The screw in the middle of a valve's handwheel needs a cover that can be taken off for service. Datum: the ledge in the wheel on which the cover rests, z up.

- Recess above the ledge: 27 in diameter, 1.6 deep; the cover's edge shall lie flush. The opening inside the ledge is 25.3 across.
- Two lips in the wheel, opposite each other and each 24° wide, reach in to a radius of 11.9. Their innermost edge is at -11.3.
- Inside: the wheel's hub, 19 across, up to -8.4; screw head up to -0.4; floor at -16.4.
- 3,000 a year.
- Pushed in by thumb at any angle, without rattle.
- Prised out with a small screwdriver, and used again.

The cover has to give way when it is pushed in and hold afterwards, many times over. PP bears such bending well, and injection moulding forms disc and catch together.

The disc is 26.6 mm across, with 0.2 mm of play all round, and 1.6 mm thick. Below it a plug with a thin wall, 0.8 mm at its root, reaches down 13.5 mm, outside the hub and clear of the floor. A bead runs all round the plug, so the cap needs no lining up. It stands out 0.5 mm and passes the two lips with 0.4 mm of overlap; the thin wall goes slightly oval to let it by.

The bead's back slopes at 30° to the axis. It rests on the lips with 0.05 mm of preload, which draws the disc onto its ledge, and the slope lets the cap come out again. Two notches in the edge, hollowed under a 0.7 mm lip, take the blade. Two jaws in the mould part sideways to free the bead and these lips.

CAD program (build123d, mm):

```python
"""Cap. Each notch in the edge is hollowed under a lip, by which a blade prises the cap out."""

import math
from build123d import *

BORE_DRAFT = 0.6
CAP_D, CAP_T, CAP_EDGE_R, NOTCH_R, NOTCH_ANGLE = 26.6, 1.6, 0.4, 12.5, 24
CAP_RING_D, CAP_RING_R, CAP_RING_H = 16, 0.7, 0.1
PLUG_R, PLUG_T, PLUG_L, PRY_LIP = 11.8, 0.8, 13.5, 0.7
BARB, BARB_Z, BARB_SLOPE = 0.5, 11, 30


def tan(degrees):
    return math.tan(math.radians(degrees))


def lean(height):
    """How far a moulded round wall leans over this height."""
    return height * tan(BORE_DRAFT)


def sectors(points, angle, mode=Mode.ADD):
    """Revolves a half section through an angle, once across +x and once across -x."""
    section = Face(Wire.make_polygon([(r, 0, z) for r, z in points]))
    return revolve([section.rotate(Axis.Z, side - angle / 2) for side in (0, 180)], Axis.Z, angle, mode=mode)


rim, bore, ridge = CAP_D / 2, PLUG_R - PLUG_T, CAP_RING_D / 2
with BuildPart() as cap:
    with BuildSketch(Plane.YZ) as section:
        Polygon((0, 0), (bore, 0), (bore + lean(PLUG_L), -PLUG_L), (PLUG_R, -PLUG_L),
                (PLUG_R + BARB, -BARB_Z - BARB / tan(BARB_SLOPE)), (PLUG_R, -BARB_Z), (PLUG_R, 0), (rim, 0),
                (rim, CAP_T), (0, CAP_T), align=None)
        fillet([section.vertices().sort_by_distance(p)[0] for p in ((bore, 0), (rim, CAP_T))], CAP_EDGE_R)
        with Locations((ridge, CAP_T + CAP_RING_H - CAP_RING_R)):
            Circle(CAP_RING_R)
    revolve(axis=Axis.Z)
    sectors([(NOTCH_R, CAP_T), (NOTCH_R, CAP_T - PRY_LIP), (PLUG_R, PRY_LIP), (PLUG_R, 0), (CAP_D, 0), (CAP_D, CAP_T)],
            NOTCH_ANGLE, Mode.SUBTRACT)

result = cap.part
```
